- Upper half of a swivelling wheel turret. It turns endlessly, floats 1.5 mm up and down, and must pull out by hand for cleaning.
- Datum: the axle's centre, on the swivel's axis.
- Fixed acetal quill: 6.1 mm across at z = 10, 6.3 at 21.7. A stop above it lies at z = 23.2, at the end of a recess 9.7 mm across that is open below.
- Round throat in the body: 24 mm across at z = 13.5, opening upward at 45 degrees to 28.8 mm. Its ceiling is at z = 21.5.
- A washer, 9.6 mm inside and 15.4 outside, presses down with 3 N at z = 9.5.
- Cup below, meeting at z = 0: frame 27.2 x 17.2 mm outside, 23.8 x 14.6 inside; keys 3 mm wide and 1.2 high at (7, -7.95) and (-7, 7.95) in the long sides and (12.75, 4) and (-12.75, -4) in the short ones; screws at (9, 11.8) and (-9, -11.8).
- Axle 3 mm, along x. An upright gear's stub, 9.2 mm across, ends at z = 8.1.
- Wheel pull: 1.8 N at the floor, z = -12.5. 100,000 a year.

This piece is a bearing and a snap at once, and nylon does both.

A neck 9.1 mm across runs up to z = 21.7, so it has 11.7 mm of the quill to lean on when the wheels pull. Its bore follows the quill's taper with 0.075 mm of play a side. The stop is then 1.5 mm above its top.

Two fingers, 9 mm wide, rise through the throat. Their backs are round and stand 0.45 mm off it, so they turn freely. Each barb projects 2 mm beyond the throat and hangs 1.5 mm above its slope, which makes the lower stop. To let go, a finger bends 2 mm over 13.5 mm. At about 1.8 mm thick its root strains by 1.5 x 1.8 x 2 / 13.5² = 3%, which suits nylon better than ABS.

The box below closes over the gears, with half bearings for the axle and a ring that seats the stub. Two flat ears take the screws, and notches fit the cup's keys.

The part in CadQuery (millimetres):

```python
"""Turret cap. Here z = 0 is the floor, 12.5 mm below the axle's centre."""

import math
import cadquery as cq

RIB = 1.2
DRAFT = 1
CLEAR = 2.9
BOSS = 5.6
SEAT_T = 2  # plastic under a screw's head
RUN, GEAR_RUN = 0.2, 0.15  # running clearances of moulded bores, on the diameter
WHEEL_D = 25
AXLE_Z = WHEEL_D / 2
WHEEL_FLOAT = 1.5  # each way
AXLE_D = 3
HOUSING, HOUSING_ROOM, DECK_Z = (27.2, 17.2), (23.8, 14.6), 22  # bevel housing between the wheels
EARS, KEY_AT, KEY_L = [(-9, -11.8), (9, 11.8)], (7, 4), 3
QUILL_D, QUILL_Z, NECK_D, NECK_TOP = 6.1, 22.5, 9.1, 34.2
THROAT_D = 24
THROAT_Z = 26
BARB = 2
FINGER_W, FINGER_Y, FINGER_GAP, FINGER_Z, FINGER_TOP = 9, 9.6, 0.45, 16, 32.3
BARB_Z = THROAT_Z + BARB + WHEEL_FLOAT
BEVEL_BACK = 8.1
COUPLING_STUB = 9.2


def lean(height, draft=DRAFT):
    return abs(height) * math.tan(math.radians(draft))


def post(d, z0, z1, draft=DRAFT):
    """A round boss or hole, d across at z0 and narrowing to z1."""
    return turned([(0, z0), (d / 2, z0), (d / 2 - lean(z1 - z0, draft), z1), (0, z1)])


def block(size, z0, z1, r=0.0, draft=DRAFT):
    """A rib, pad or pocket, of that size at z0 and narrowing to z1."""
    ends = []
    for z, inset in ((z0, 0), (z1, lean(z1 - z0, draft) * (1 if draft > 0 else 1))):
        end = cq.Sketch().rect(size[0] - 2 * inset, size[1] - 2 * inset)
        if r:
            end = end.vertices().fillet(r - inset)
        ends.append(end.moved(cq.Location((0, 0, z))))
    return cq.Workplane("XY").placeSketch(*ends).loft(ruled=True)


def turned(profile):
    """A profile of (radius, z) revolved about the z axis."""
    return cq.Workplane("XZ").polyline(profile).close().revolve(360, (0, 0, 0), (0, 1, 0))


def quill(z):
    """The quill's radius at that height."""
    return QUILL_D / 2 + math.copysign(lean(z - QUILL_Z, 0.5), z - QUILL_Z)


def bevel_housing(z):
    """The block round the bevel gears, from the axle's plane to height z."""
    return block(HOUSING, AXLE_Z, z, 2.5, -DRAFT if z < AXLE_Z else DRAFT)


def axle_bearings():
    return (
        cq.Workplane("YZ", origin=(0, 0, AXLE_Z))
        .circle((AXLE_D + RUN) / 2)
        .extrude((HOUSING[0] + 1) / 2, both=True)
    )


def cut_keys(body):
    """Four keys on the cup's walls locate the cap, whose notches have 0.1 of play a side."""
    play, (x, y) = 0.2, KEY_AT
    (end, end_t), (side, side_t) = (
        ((outer + inner) / 4, (outer - inner) / 2 + 6 * play - 0.1)
        for outer, inner in zip(HOUSING, HOUSING_ROOM)
    )
    for way in (-1, 1):
        for at, size in (
            ((way * x, -way * side), (KEY_L + play, side_t)),
            ((way * end, way * y), (end_t, KEY_L + play)),
        ):
            body = body.cut(block(size, AXLE_Z, AXLE_Z + 1.2 + play, draft=5).translate((*at, 0)))
    return body


def finger_width():
    return block((FINGER_W, 2 * THROAT_D), AXLE_Z, FINGER_TOP, draft=0.5)


def fingers():
    """Both snap fingers on their common foot. Backs and barbs are round about the swivel's axis."""
    back, crest, slit = THROAT_D / 2 - FINGER_GAP, THROAT_D / 2 + BARB, FINGER_Y + lean(FINGER_TOP - FINGER_Z)
    pair = turned([
        (0, AXLE_Z), (back - lean(BARB_Z - AXLE_Z, 0.5), AXLE_Z), (back, BARB_Z - 1.2), (crest, BARB_Z), (crest, BARB_Z + 0.3),
        (crest - 0.8, BARB_Z + 1.9), (crest - 1.7, FINGER_TOP), (0, FINGER_TOP),
    ]).intersect(finger_width())
    between = (
        cq.Sketch()
        .polygon([(-FINGER_Y, FINGER_Z), (FINGER_Y, FINGER_Z), (slit, FINGER_TOP), (-slit, FINGER_TOP), (-FINGER_Y, FINGER_Z)])
        .vertices("<Y")
        .fillet(0.6)
    )
    pair = pair.cut(cq.Workplane("YZ").placeSketch(between).extrude(FINGER_W, both=True))
    return pair.cut(block((FINGER_W - 3, 2 * back - 0.8), FINGER_TOP, BARB_Z, draft=5))  # cores the barbs


ceiling, neck, play = AXLE_Z + BEVEL_BACK + 0.15, NECK_D / 2, GEAR_RUN / 2

cap = bevel_housing(DECK_Z).union(fingers())
for x, y in EARS:
    ear = block((BOSS + 0.6, BOSS + 4.6), AXLE_Z, AXLE_Z + SEAT_T, BOSS / 2)
    cap = cap.union(ear.translate((x, y - math.copysign(2, y), 0)))
cap = (
    cap.union(turned([(0, DECK_Z), (neck, DECK_Z), (neck - 0.11, NECK_TOP - 0.3), (neck - 0.4, NECK_TOP), (0, NECK_TOP)]))
    .cut(block(HOUSING_ROOM, AXLE_Z, ceiling, 1))
    .union(post(COUPLING_STUB + 2 * RIB + 0.3, ceiling, ceiling - 0.75))  # seat of the coupling
    .cut(post(COUPLING_STUB + 0.3, ceiling - 0.75, ceiling))
    .cut(turned([
        (0, ceiling), (quill(ceiling) + play, ceiling), (quill(NECK_TOP - 0.3) + play, NECK_TOP - 0.3),
        (quill(NECK_TOP) + play + 0.3, NECK_TOP), (0, NECK_TOP),
    ]))
)
for x, y in EARS:
    cap = cap.cut(post(CLEAR, AXLE_Z, AXLE_Z + SEAT_T, 0).translate((x, y, 0)))
cap = cut_keys(cap.cut(axle_bearings()))

result = cap
```
